- Left half of a yoke that tilts an extinguisher's hose through 80 degrees.
- Datum: the tilt axis at the robot's middle plane, with the arm level. Left and right are as seen from in front of the robot.
- Servo horn: face 80 mm to the left, 20 mm in diameter, four M3 threads on a 14 mm circle, and a raised centre screw head, 5.7 mm wide and 1.7 mm high. The yoke goes on from the front.
- Hose: 15 mm, loose, lying in the middle plane; it passes 96 mm ahead of the datum, pointing 50 degrees down.
- Under the hose a slide's carriage must be held: mounting face 24 mm from the hose's axis, centred 34 mm along it, four M2 threads at 8 × 12 mm. Its 7 mm rail runs back between hose and yoke. A stop at the rail's back end runs through the yoke too: its washer is 6 mm wide and its screw reaches 24 mm from the hose's axis.
- A mirrored right half meets it on the middle plane.
- A 130 mm cylinder stands upright, its axis 30 mm behind the datum.
- Up to 1.8 N m from the servo. 5 a year.

The arm has to leave the horn, pass the cylinder and end under a slanting hose. That shape would need supports in most printing and several set-ups in milling. Nylon powder printing needs neither.

The arm is 10 by 14 mm with a 56 mm bend. The servo's full 1.8 N m gives about 6 MPa in that section, low for PA12. Its hub stays about 4 mm off the cylinder.

At the horn, a groove open to the rear slides over the centre screw's head and centres on it, so the finished yoke goes on from the front. Two M3 screws then hold it.

The far end is half a fork with a 19 mm throat, so the 15 mm hose lies loose and can feed through. Below it a 9 mm channel clears the rail, and half a tongue reaches forward to take two of the carriage's four screws. A lug 5 mm thick joins the halves with two M3 screws, under the rail and out of its way.

The part in CadQuery (millimetres):

```python
"""Left arm."""

import math
import cadquery as cq

CLEAR = {2: 2.4, 2.5: 2.9, 3: 3.4, 4: 4.5, 5: 5.5}  # clearance holes
STAND_OUT = 99
WALL = 2.4
STAND_IN = STAND_OUT - WALL
YOKE_HALF, YOKE_REACH, YOKE_BEND, ARM_W, ARM_H, ARM_HUB_D = 71.5, 96, 56, 10, 14, 23
NOZZLE_DROP = 50  # below level, as drawn
EYE_W, EYE_THROAT, EYE_L, EYE_UP = 29, 19, 18, 11  # a fork in which the hose lies loose
EYE_FLOOR, EYE_CHANNEL, EYE_LUG, EYE_SCREW, EYE_SCREW_PITCH = 25.5, 9, 5, 35.5, 9  # under the hose
TONGUE_W, TONGUE_UNDER, CARRIAGE_AT = 18, 30, 34  # the yoke reaches under the hose to hold the rail's carriage
CARRIAGE = (22.5, 17, 8)
CARRIAGE_BLOCK = 13.5
CARRIAGE_HOLES = (8, 12)
RAIL_DOWN = 16
HORN_TOP, HORN_D, HORN_PCD, HORN_GRIP = 16.6, 20, 14, 8.8  # round 25-tooth horn
HORN_X = STAND_IN - HORN_TOP
SIDES = (-1, 1)


def polar(r, degrees, centre=(0, 0)):
    return centre[0] + r * math.cos(math.radians(degrees)), centre[1] + r * math.sin(math.radians(degrees))


HOSE_WAY = (0, *polar(1, 180 + NOZZLE_DROP))
CARRIAGE_DOWN = RAIL_DOWN + CARRIAGE[2]
CARRIAGE_SCREWS = [(CARRIAGE_HOLES[1] / 2, CARRIAGE_AT + s * CARRIAGE_HOLES[0] / 2) for s in SIDES]


def make_right_arm():
    """Half of the yoke, from the servo's horn to the middle of the eye and of the tongue under the hose; the pitch axis is x."""
    eye = cq.Plane(origin=(0, -YOKE_REACH, 0), xDir=(1, 0, 0), normal=HOSE_WAY)
    inner, outer, throat, channel, half = YOKE_HALF - ARM_W / 2, EYE_W / 2, EYE_THROAT / 2, EYE_CHANNEL / 2, EYE_L / 2
    tip, keel = CARRIAGE_AT + CARRIAGE_BLOCK / 2 + 2, EYE_SCREW + EYE_LUG

    # z along the hose
    corners = [
        ((0, -keel), 0), ((EYE_LUG, -keel), 0), ((EYE_LUG, -TONGUE_UNDER), 0),
        ((TONGUE_W / 2, -TONGUE_UNDER), 2), ((outer, -RAIL_DOWN), 10),
        ((outer, EYE_UP), 1.5), ((throat - 1, EYE_UP), 1), ((throat, EYE_UP - 5), 5),
        ((throat, 5 - RAIL_DOWN), 5), ((channel, -RAIL_DOWN - 1), 2),
        ((channel, -EYE_FLOOR), 1), ((0, -EYE_FLOOR), 0),
    ]
    jaw = cq.Workplane("XY").polyline([p for p, _ in corners]).close().extrude(half, both=True)
    for point, radius in corners:
        if radius:
            jaw = jaw.edges(cq.selectors.NearestToPointSelector((*point, 0))).fillet(radius)

    gusset = (
        cq.Workplane("XZ")
        .polyline([(outer, -half), (outer + 14, 0), (outer, half)]).close()
        .extrude(2, both=True)
    )
    tongue = (
        cq.Workplane("XY")
        .box(TONGUE_W / 2, TONGUE_UNDER - EYE_FLOOR, tip, centered=False)
        .translate((0, -TONGUE_UNDER, 0))
    )
    pad = (
        cq.Workplane("XY")
        .box(TONGUE_W / 2, EYE_FLOOR - CARRIAGE_DOWN, CARRIAGE_BLOCK, centered=(False, False, True))
        .translate((0, -EYE_FLOOR, CARRIAGE_AT))
    )
    rib = (
        cq.Workplane("YZ")
        .polyline([(-TONGUE_UNDER, half), (-keel, half), (-TONGUE_UNDER, tip)]).close()
        .extrude(3)
    )
    eye_screws = (
        cq.Workplane("YZ")
        .pushPoints([(-EYE_SCREW, s * EYE_SCREW_PITCH / 2) for s in SIDES])
        .circle(CLEAR[3] / 2)
        .extrude(EYE_LUG)
    )
    carriage_screws = (
        cq.Workplane("XZ", origin=(0, -TONGUE_UNDER, 0))
        .pushPoints(CARRIAGE_SCREWS)
        .circle(CLEAR[2] / 2)
        .extrude(CARRIAGE_DOWN - TONGUE_UNDER)
    )
    jaw = jaw.union(gusset).union(tongue).union(pad).union(rib).cut(eye_screws).cut(carriage_screws)

    path = (
        cq.Workplane("XY")
        .moveTo(YOKE_HALF, 0)
        .lineTo(YOKE_HALF, YOKE_BEND - YOKE_REACH)
        .tangentArcPoint((YOKE_HALF - YOKE_BEND, -YOKE_REACH), relative=False)
        .lineTo(throat + 1, -YOKE_REACH)
    )
    section = cq.Sketch().rect(ARM_W, ARM_H).vertices().fillet(2.5)
    arm = cq.Workplane("XZ", origin=(YOKE_HALF, 0, 0)).placeSketch(section).sweep(path)

    hub = cq.Workplane("YZ", origin=(inner, 0, 0))
    horn = cq.Workplane("YZ", origin=(HORN_X, 0, 0))
    holes = [(0, s * HORN_PCD / 2) for s in SIDES]
    return (
        arm
        .union(hub.circle(ARM_HUB_D / 2).extrude(ARM_W))
        .union(cq.Workplane("YZ", origin=(inner, 0, 0)).circle(HORN_D / 2).extrude(HORN_X - inner))
        .union(cq.Workplane(obj=jaw.val().moved(cq.Location(eye))))
        .cut(cq.Workplane("YZ", origin=(inner, 0, 0)).pushPoints(holes).circle(CLEAR[3] / 2).extrude(HORN_X - inner))
        .cut(cq.Workplane("YZ", origin=(inner, 0, 0)).pushPoints(holes).circle(3).extrude(HORN_X - inner - HORN_GRIP))
        .cut(horn.circle(6.2 / 2).extrude(-2.5))  # slides over the head of the horn's screw and centres on it
        .cut(
            cq.Workplane("YZ", origin=(HORN_X, 0, 0))
            .polyline([(0, -3.1), (ARM_HUB_D, -4), (ARM_HUB_D, 4), (0, 3.1)]).close()
            .extrude(-2.5)
        )
    )


result = make_right_arm().mirror("YZ")
```
